An obstacle radar has to hang under the front of a drone's plastic tank and look forward, 17° below level.

The tank's underside slopes there: going forward it rises at 30.5°. Two M4 threaded inserts sit in it, 76 mm apart across the aircraft and at the same height. The tank is moulded, and shrinkage can shift each insert sideways by 1 mm.

The radar weighs 90 g and measures 62 mm wide, 42 mm high and 24 mm deep. Its flat back has two M3 threads, 40 mm apart, 13 mm above its lower edge. Its screws must be reachable before the bracket goes on the tank, and the tank screws after.

Landings reach twice the weight, so the load is small, but the angle must hold. It gets wet with spray. Volume: 500 a year, one each.

Two flat faces at a fixed angle suggest one bent sheet. At 500 a year I laser-cut and bend it, with no tool to pay for. 5052-H32 bends without cracking and stands the wet uncoated. It is 1.5 mm thick, with an equal inside radius.

The bend is the slope, the look-down angle and a right angle together: 30.5 + 17 + 90 = 137.5°. The radar leg therefore folds back under the foot, with 42.5° between them.

That could hide the tank screws. So the foot is 90 mm wide with its holes 76 mm apart, while the leg beside them is only 54 mm wide. A driver passes on each side of it.

The foot's holes are slots, 7 x 4.5 mm, and take up the inserts' sideways scatter. The leg has two 3.4 mm holes, 40 mm apart, for the radar. Across its lower end the leg widens to 88 mm in two rounded ears.

The model, in CadQuery:

```python
"""Radar bracket, drawn upside down: the foot's tank face lies on z = 0, z points away from the tank, and y points forward, up the tank's slope."""

import math
import cadquery as cq

SUMP = (50, 45, 132)
TANK_WAIST = [(x, y, z) for z in (214, 236) for x, y in ((146, -184), (172, -132), (172, 112), (108, 205))]
KEEL_FRONT = TANK_WAIST[0]
FOOT_SLOT = (7, 4.5)
RADAR_TILT = 17
RADAR_PITCH = 40
RADAR_FEET_X = 38
SHEET_T, BEND_R, RADAR_LEG, RADAR_LEG_W, RADAR_HEEL = 1.5, 1.5, 34, 54, 22
RADAR_EARS = (88, 12)

RADAR_BEND = 90 + RADAR_TILT + math.degrees(math.atan2(KEEL_FRONT[2] - SUMP[2], -KEEL_FRONT[1] - SUMP[1]))
RADAR_HOLES = [(x, RADAR_LEG - 7) for x in (-RADAR_PITCH / 2, RADAR_PITCH / 2)]

radar_heel = (
    cq.Workplane("XY")
    .moveTo(0, -RADAR_HEEL / 2 - 2)
    .rect(2 * (RADAR_FEET_X + 7), RADAR_HEEL - 4)
    .extrude(SHEET_T)
    .edges("|Z")
    .fillet(3)
    .moveTo(0, -2)
    .rect(RADAR_LEG_W, 4)
    .extrude(SHEET_T)
    .pushPoints([(x, -RADAR_HEEL / 2 - 2) for x in (-RADAR_FEET_X, RADAR_FEET_X)])
    .slot2D(*FOOT_SLOT)
    .cutThruAll()
)

radar_bend = (
    cq.Workplane("XZ")
    .moveTo(0, SHEET_T / 2)
    .rect(RADAR_LEG_W, SHEET_T)
    .revolve(RADAR_BEND, (0, SHEET_T + BEND_R), (1, SHEET_T + BEND_R))
)

radar_leg = (
    cq.Workplane("XY")
    .moveTo(0, RADAR_LEG / 2)
    .rect(RADAR_LEG_W, RADAR_LEG)
    .extrude(SHEET_T)
    .moveTo(0, RADAR_LEG)
    .slot2D(*RADAR_EARS)
    .extrude(SHEET_T)
    .pushPoints(RADAR_HOLES)
    .circle(3.4 / 2)
    .cutThruAll()
    .rotate((0, 0, SHEET_T + BEND_R), (1, 0, SHEET_T + BEND_R), RADAR_BEND)
)

result = radar_heel.union(radar_bend).union(radar_leg)
```
